Either flat cheek of a tilting pipe camera needs a watertight cover, over gears on one side and wiring on the other. From the tilt axis on the cheek's face, gears of 19, 19 and 10 mm tip radius sit 0, 36 and 63 mm to the rear, 5 mm high, the middle one with a hub 5.7 mm high; M2 threads lie at -21, 27.5 and 76 mm, each 30 mm above and below. The face runs from -26 to 82 mm and 35 mm up and down, between end blocks that stand 9 mm high over the middle ±23.5 mm and slope away at 30°; the cover may not rise above 10 mm. It faces sewage at 1 bar, and 80 are needed a year.

One cover can serve both cheeks if it is symmetrical above and below the tilt axis, so I make it so and mill it from 6061 plate, powder-coated.

- **Outline:** 9 mm high with 30° bevels, continuing the end blocks' profile, so there is no ledge for dirt.
- **Room:** 96 x 44 mm and 5.8 mm deep. It clears the gears' tips by at least 1.5 mm, and the middle hub by 0.1 mm, which also keeps that gear on its pin.
- **Seal:** a groove 2 mm wide and 1.15 mm deep runs round the room. It squeezes a 1.5 mm O-ring by 0.35 mm while the metal faces close.
- **Screws:** six M2 heads are sunk to seats 2.6 mm above the cheek.

The face over the room is 3.2 mm thick. At 1 bar across 44 mm it sees about 0.75 × 0.1 × (44 / 3.2)² = 14 MPa.

The part in FreeCAD (millimetres):

```python
"""Cheek cover, as it sits on the left cheek.

x runs to the left, out of the cheek, y to the rear, z up. The cheek's face is at x = 37, and the tilt axis at y = -383, z = 0.
"""

import math
import FreeCAD as App
import Part
from FreeCAD import Vector

CLEARANCE = {2: 2.4, 2.5: 2.9, 3: 3.4, 4: 4.5, 5: 5.5, 6: 6.6}
CAP_HEAD = {2: 3.8, 2.5: 4.5, 3: 5.5, 4: 7, 5: 8.5}             # ISO 4762
SEAL_DEPTH = 1.15
SEAL_LANDS = (0.8, 2.8)
CAMERA_X, CAMERA_Z, CAMERA_FLAT_Z, CAMERA_BEVEL = 46, 35, 23.5, 30
CAMERA_CORNER_X = CAMERA_X - (CAMERA_Z - CAMERA_FLAT_Z) * math.tan(math.radians(CAMERA_BEVEL))
POST_Y = -409
CAMERA_SEAM = -301
CHEEK_OUT = 37
COVER_SCREWS = [(y, s * 30) for y in (-404, -355.5, -307) for s in (1, -1)]


def seal_groove():
    return gear_room(SEAL_DEPTH, SEAL_LANDS[1]).cut(gear_room(SEAL_DEPTH, SEAL_LANDS[0]))


def counterbore(places, size, sunk, depth):
    head, hole = round(CAP_HEAD[size] + 0.4, 1) / 2, CLEARANCE[size] / 2
    inward = Vector(-1, 0, 0)
    return [Part.makeCylinder(head, sunk, p, inward).fuse(Part.makeCylinder(hole, depth, p, inward)) for p in places]


def camera_section(y):
    points = [(CHEEK_OUT, -CAMERA_Z), (CAMERA_CORNER_X, -CAMERA_Z), (CAMERA_X, -CAMERA_FLAT_Z),
              (CAMERA_X, CAMERA_FLAT_Z), (CAMERA_CORNER_X, CAMERA_Z), (CHEEK_OUT, CAMERA_Z)]
    return Part.Face(Part.makePolygon([Vector(x, y, z) for x, z in points + points[:1]]))


def gear_room(depth, by=0):
    """The room from the cheek's face outwards, grown all round."""
    y0, y1, z = POST_Y + 5.5 - by, CAMERA_SEAM - 6.5 + by, 22 + by
    room = Part.makeBox(depth, y1 - y0, 2 * z, Vector(CHEEK_OUT, y0, -z))
    corners = [e for e in room.Edges if abs(e.CenterOfMass.x - (CHEEK_OUT + depth / 2)) < 1e-4]
    return room.makeFillet(8.5 + by, corners)


COVER_SEAT = CHEEK_OUT + 2.6


def make_cheek_cover():
    y0, y1 = POST_Y + 0.2, CAMERA_SEAM - 0.2
    cover = camera_section(y0).extrude(Vector(0, y1 - y0, 0))
    cover = cover.cut(gear_room(5.8))
    cover = cover.cut(seal_groove())
    places = [Vector(CAMERA_X, y, z) for y, z in COVER_SCREWS]
    for tool in counterbore(places, 2, CAMERA_X - COVER_SEAT, CAMERA_X - CHEEK_OUT):
        cover = cover.cut(tool)
    return cover.removeSplitter()


result = make_cheek_cover()
Part.show(result)
```
